- Closes the hollow cast base of a palletising robot from below, keeping dust and vermin away from the cable loop inside.
- Datum: the robot's swing axis, x forward.
- It lies in a machined recess 7 mm deep: a 324 mm circle on the datum, joined to a channel 194 mm wide that ends at x = −412, with 6.5 mm corners.
- The opening behind it is a 280 mm circle and a channel 150 mm wide, ending at x = −390.
- M6 threads, 12 mm deep: seven on a 302 mm circle at 0, ±40, ±80 and ±120°; six at (−170, ±86), (−285, ±86) and (−401, ±70).
- Nothing may stand below the recess's mouth, since the base is set down on that face.
- No load but its own weight. Indoors, damp floor.
- 400 a year.

The cover carries nothing, so what matters is depth. Sheet of 3 mm under M6 button heads of 3.3 mm takes 6.3 of the 7 mm, and the base can be set down without touching a screw.

The outline follows the recess with 1 mm of room all round: a 322 mm disc run into a strip 192 mm wide that ends at x = −411. It therefore drops in without fitting, yet still laps the opening by about 20 mm, enough for a bead of sealant.

Mild steel S235 is laser-cut in one pass, holes included, and needs no bend or tool. The thirteen 6.6 mm holes leave 0.6 mm for the scatter of the threads. Powder coating protects it from the damp floor.

CAD program (build123d, mm):

```python
"""Base floor. Lies in its recess with 1 mm all round."""

import math
from build123d import *

CLEAR = {3: 3.4, 4: 4.5, 5: 5.5, 6: 6.6, 8: 9, 10: 11, 12: 13.5, 14: 15.5, 16: 17.5, 20: 22}
BOX_X = -412
BOX_W = 194
FLOOR_D = 324
FLOOR_EDGE = 11
SHEET = 3


def facing(normal, x_dir):
    return lambda x=0, y=0, z=0: Plane((x, y, z), x_dir, normal)


top = facing((0, 0, 1), (1, 0, 0))


def polar(r, angle):
    return r * math.cos(math.radians(angle)), r * math.sin(math.radians(angle))


def cut_at(plane, points, tool):
    add([plane.location * Pos(*point) * tool for point in points], mode=Mode.SUBTRACT)


def outline(corners=(), discs=(), blend=0):
    """A flat outline, here the cover's plan, whose y is called z: a polygon of (x, z, corner radius) and discs (x, z, diameter), with blends where they meet."""
    with BuildSketch() as shape:
        if corners:
            Polygon(*[c[:2] for c in corners], align=None)
            for x, z, radius in (c for c in corners if len(c) > 2):
                fillet(shape.vertices().sort_by_distance((x, z, 0))[0], radius)
        for x, z, d in discs:
            with Locations((x, z)):
                Circle(d / 2)
        if blend:
            edges = shape.edges()
            way = lambda v: [e.tangent_at(end) for e in edges for end in (0, 1) if (e.position_at(end) - Vector(v)).length < 1e-4]
            fillet([v for v in shape.vertices() if abs(way(v)[0].dot(way(v)[1])) < 0.9999], blend)
    return shape.face()


def prism(face, plane, length):
    with BuildPart() as part:
        extrude(face, length, dir=(0, 0, 1))
    return plane.location * part.part


def barrel(plane, d, length):
    return Solid.make_cylinder(d / 2, length, plane)


FLOOR_SCREWS = [*(polar(FLOOR_D / 2 - FLOOR_EDGE, 40 * k) for k in range(-3, 4)),
                *((x, side * y) for x, y in ((-170, BOX_W / 2 - FLOOR_EDGE), (-285, BOX_W / 2 - FLOOR_EDGE), (BOX_X + FLOOR_EDGE, 70)) for side in (-1, 1))]


def pierce(plane, points, d, t):
    """Laser-cut holes."""
    cut_at(plane, points, barrel(top(z=-t - 1), d, t + 2))


x, y = BOX_X + 1, BOX_W / 2 - 1
with BuildPart() as part:
    add(prism(outline([(x, -y, 6), (0, -y), (0, y), (x, y, 6)], [(0, 0, FLOOR_D - 2)]), top(), SHEET))
    pierce(top(z=SHEET), FLOOR_SCREWS, CLEAR[6], SHEET)

result = part.part
```
